At each end of a printing press's top roller, a block slides on two 8 mm posts and passes a screw's push to the roller's axle; 1,000 are needed a year. From the axle's axis, the posts stand 21.5 mm each side, and the M8 screw pushes down midway between them, 6.35 mm outside the block's inner face, with up to 2.5 kN. The axle's 19.98 mm end reaches 4 mm past that face and is tapped M6 for a 20 mm countersunk screw from outside, lift springs (8.8 mm bore, 10.8 mm outside) push up round the posts, and there is room for 23 mm above the axis and 17 mm below. One end may be set 1.25 mm lower than the other over 170 mm without jamming, in a damp, greasy setting.

Tilt decides the guide holes. One end 1.25 mm low is a slope of 0.007; holes of 8.5 mm on 8 mm posts, 28 mm long, allow 0.018. So the block does not jam, and the posts still guide it.

It is sawn from 12.7 mm 6061 bar to 60 x 28 mm, then milled and drilled. The bar leaves 2.1 mm of wall beside each guide hole and centres the screw's push. The lower mouths are left square, as seats for the springs; the upper ones are countersunk to 9.5 mm.

The axle sits in a 20 mm socket, 4 mm deep, which carries the load, while the M6 screw holds the block square against the axle's end. Its head sinks flush into the outer face, with 8.7 mm of metal between that face and the socket floor. The upright corners have 0.8 mm chamfers.

CAD program (CadQuery, mm):

```python
"""Block. Its inner face looks along +y."""

import cadquery as cq

BAR = 12.7  # side plates, blocks and bridges are cut from 1/2 inch aluminium
M4 = 4
M6 = 6
M6_CLEAR = 6.4
CSK_D = {M4: 8.96, M6: 13.44}
CORNER = 0.8  # chamfer on the upright corners of blocks and bridges
POST_X = 21.5
TOP_BEARING = (20, 42, 12, 27)  # 6004, static rating 5 kN
AXLE_SOCKET = 4
BLOCK_L, BLOCK_H, GUIDE_D, GUIDE_MOUTH = 60, 28, 8.5, 9.5  # the play lets one knob lead the other by a turn

block = (
    cq.Workplane("XY")
    .box(BLOCK_L, BAR, BLOCK_H)
    .edges("|Z")
    .chamfer(CORNER)
    .faces(">Z")
    .workplane(origin=(0, 0, 0))
    .pushPoints([(-POST_X, 0), (POST_X, 0)])
    .cskHole(GUIDE_D, GUIDE_MOUTH, 90)
    .faces("<Y")
    .workplane(origin=(0, 0, 0))
    .cskHole(M6_CLEAR, CSK_D[M6], 90)
    .faces(">Y")
    .workplane(origin=(0, 0, 0))
    .hole(TOP_BEARING[0], AXLE_SOCKET)
)

result = block
```
